This is the small gear on the motor that turns a robot's waist.

It drives a hardened spur wheel of 96 teeth, module 2, 20° pressure angle and 20 mm face width, whose axis is 120 mm from the motor's. The motor's shaft is 22 mm in diameter. The last 24 mm of it are the seat, with a key 6 mm wide that stands 2.5 mm above the shaft. The wheel's face is level with the end of the shaft, and from there the wheel extends toward the motor. The pocket round the pinion is 64 mm across.

Peak torque is 46 N m, in both directions, and speed reaches 3,850 rpm. The gears run in oil. Play here shows at the tool, so keep it small, but they must never bind. We build 40 robots a year with one each.

A centre distance of 120 mm at module 2 leaves 24 teeth, a ratio of 4. The tip circle is 52 mm, which clears the pocket by 6 mm all round.

At the pitch radius of 24 mm, 46 N m is 1,920 N. Over the 20 mm in mesh, with a form factor of 0.34, the tooth root sees 1,920 / (20 × 2 × 0.34) = 140 MPa. Hardened 42CrMo4 takes that in both directions. Hobbing cuts the teeth, and grinding after hardening takes out the distortion. Each tooth is 0.1 mm thin, for running play.

The pinion is 24 mm wide, the full length of the shaft's seat, so it covers the wheel with 4 mm over. The key then bears at about 46,000 / 11 / (23 × 2.5) = 73 MPa. The bore is 0.02 mm under size and shrunk on, so that the key can't work loose when the drive reverses. Over the keyway 7 mm of steel remain below the teeth.

The model, in FreeCAD:

```python
"""Waist pinion."""

import math
import FreeCAD as App
import Part
from FreeCAD import Vector

SNUG = 0.02  # interference of a pinion or a small bearing
wide, high = 6, 2.5  # the key's width, and height above the shaft
module, teeth, width, bore, tight = 2, 24, 24, 22, SNUG
BACKLASH = 0.1

pitch, pressure = module * teeth / 2, math.radians(20)
base, root, tip = pitch * math.cos(pressure), pitch - 1.25 * module, pitch + module


def flank(radius, side, tooth):
    roll = math.acos(min(base / radius, 1))
    half = (math.pi * module / 2 - BACKLASH) / (2 * pitch) + math.tan(pressure) - pressure - math.tan(roll) + roll
    angle = 2 * math.pi * tooth / teeth + side * half
    return Vector(radius * math.cos(angle), radius * math.sin(angle), 0)


foot, edges = max(base, root), []
for k in range(teeth):
    edges += [
        Part.makeLine(flank(root, -1, k), flank(foot, -1, k)),
        Part.Arc(flank(foot, -1, k), flank(pitch, -1, k), flank(tip, -1, k)).toShape(),
        Part.makeLine(flank(tip, -1, k), flank(tip, 1, k)),
        Part.Arc(flank(tip, 1, k), flank(pitch, 1, k), flank(foot, 1, k)).toShape(),
        Part.makeLine(flank(foot, 1, k), flank(root, 1, k)),
        Part.makeLine(flank(root, 1, k), flank(root, -1, k + 1)),
    ]
wheel = Part.Face(Part.Wire(edges)).extrude(Vector(0, 0, width))

# bore, chamfered at both ends
radius = (bore - tight) / 2
wheel = wheel.cut(Part.makeCylinder(radius, width))
wheel = wheel.cut(Part.makeCone(radius + 0.6, radius, 0.6))
wheel = wheel.cut(Part.makeCone(radius, radius + 0.6, 0.6, Vector(0, 0, width - 0.6)))

# keyway
wheel = wheel.cut(Part.makeBox(bore / 2 + high + 0.3, wide, width, Vector(0, -wide / 2, 0)))

result = wheel.removeSplitter()
Part.show(result)
```
